This plate closes the drive end of a motorised slide and holds its motor. Take heights from the rails' seat and x from the screw's axis, seen from the motor's side. The slide's base is 400 mm wide, from -18 to 2 mm, with M5 threads in its end at x = ±60 and ±185, height -8. The motor has a 60 mm square flange, a 50 mm pilot and four M5 screws on a 70 mm circle; its axis is at height 28. A bellows frame, 516 mm wide and from 32 to 82 mm high, is stuck to the inner face. A rubber buffer on an M6 stud stops the slide at x = -150, height 43, with up to 2,000 N. A 4 mm switch lead comes through at x = 35, height 22. The motor's 10 mm cable passes the plate at x = 228, height -10. One goes into each of 20 products a year.

The bellows want a wide plate and the base a narrow one, so it becomes a T: 520 mm wide from 7 to 86 mm, and 400 mm wide below, down to -43. The step leaves the corner free where the motor's cable goes by.

I cut it from 12 mm S235. That takes the M5 and M6 threads directly, and lets the heads of the four base screws sink 6 mm. After the laser, the motor's 50 mm seat and all holes are made in one set-up, so that they lie true to each other. They don't yet line the motor up with the screw: the base screws' 5.5 mm holes let the plate shift 0.25 mm each way. So a dial gauge on the screw sweeps the motor's seat, and the base screws are tightened once it is centred within 0.1 mm. A 7.5 mm hole takes a grommet for the switch lead. The plate is powder-coated, with the motor's seat, the threads and the faces under motor, base and screw heads masked: a coat of some 0.08 mm a side would keep the motor's pilot out.

The buffer is the hard case. It levers the plate about the base's lower edge: 2,000 x 61 / 10 = 12.2 kN on the screws, of which the nearest takes about 9 kN. An M5 of class 10.9 is proof to 11.8, so that class is required here.

The part in CadQuery (millimetres):

```python
"""X motor plate. Drawn lying: y is the height above the rails' seat, and z = 0 is the inner face."""

import cadquery as cq

CLEARANCE = {3: 3.4, 4: 4.5, 5: 5.5, 6: 6.6, 8: 9, 10: 11}
COUNTERBORE = {4: 7.5, 5: 9.5, 6: 11, 8: 14.5, 10: 17.5}
LEAD_IN = 0.5
SERVO_PILOT = 50
SERVO_PCD = 70
SEAT_DEPTH = 2
SCREW_H = 28
END_T = 12
X_SEAT = 378
X_RAIL = 165
X_BASE_T, X_BASE_HALF, X_END_HALF, X_END_LOW, X_END_EAR, X_END_TOP = 20, 200, 260, 335, 385, 464
BUFFER_INSET = 15
BUFFER_Z = 43
GROMMET_HOLE = 7.5
X_END_SCREWS = (-185, -60, 60, 185)


def both_sides(points):
    """The points, then the same mirrored across x = 0."""
    return [*points, *[(-x, y) for x, y in reversed(points)]]


LEAD_HOLE = (35, 22)
X_END = [
    (X_BASE_HALF, X_END_LOW - X_SEAT),
    (X_BASE_HALF, X_END_EAR - X_SEAT),
    (X_END_HALF, X_END_EAR - X_SEAT),
    (X_END_HALF, X_END_TOP - X_SEAT),
]

part = (
    cq.Workplane("XY")
    .polyline(both_sides(X_END))
    .close()
    .extrude(END_T)
    .edges("|Z exc (<X or >X or <Y)")
    .fillet(6)
    .edges("|Z and (<X or >X or <Y)")
    .fillet(2)
)

# the servo's seat, with a lead-in
part = (
    part.faces(">Z")
    .workplane(origin=(0, SCREW_H, 0))
    .hole(SERVO_PILOT)
    .faces(">Z")
    .edges("%CIRCLE")
    .edges(cq.selectors.RadiusNthSelector(-1))
    .chamfer(LEAD_IN)
)
part = (
    part.faces(">Z")
    .workplane(origin=(0, SCREW_H, 0))
    .polarArray(SERVO_PCD / 2, 45, 360, 4)
    .hole(5)
)

part = (
    part.faces(">Z")
    .workplane(origin=(0, 0, 0))
    .pushPoints([(x, SEAT_DEPTH - X_BASE_T / 2) for x in X_END_SCREWS])
    .cboreHole(CLEARANCE[5], COUNTERBORE[5], 6)
)
part = (
    part.faces(">Z")
    .workplane(origin=(0, 0, 0))
    .pushPoints([(BUFFER_INSET - X_RAIL, BUFFER_Z)])
    .hole(6)  # the buffer's post
)
part = (
    part.faces(">Z")
    .workplane(origin=(0, 0, 0))
    .pushPoints([LEAD_HOLE])
    .hole(GROMMET_HOLE)  # the limit switches' leads
)

result = part
```
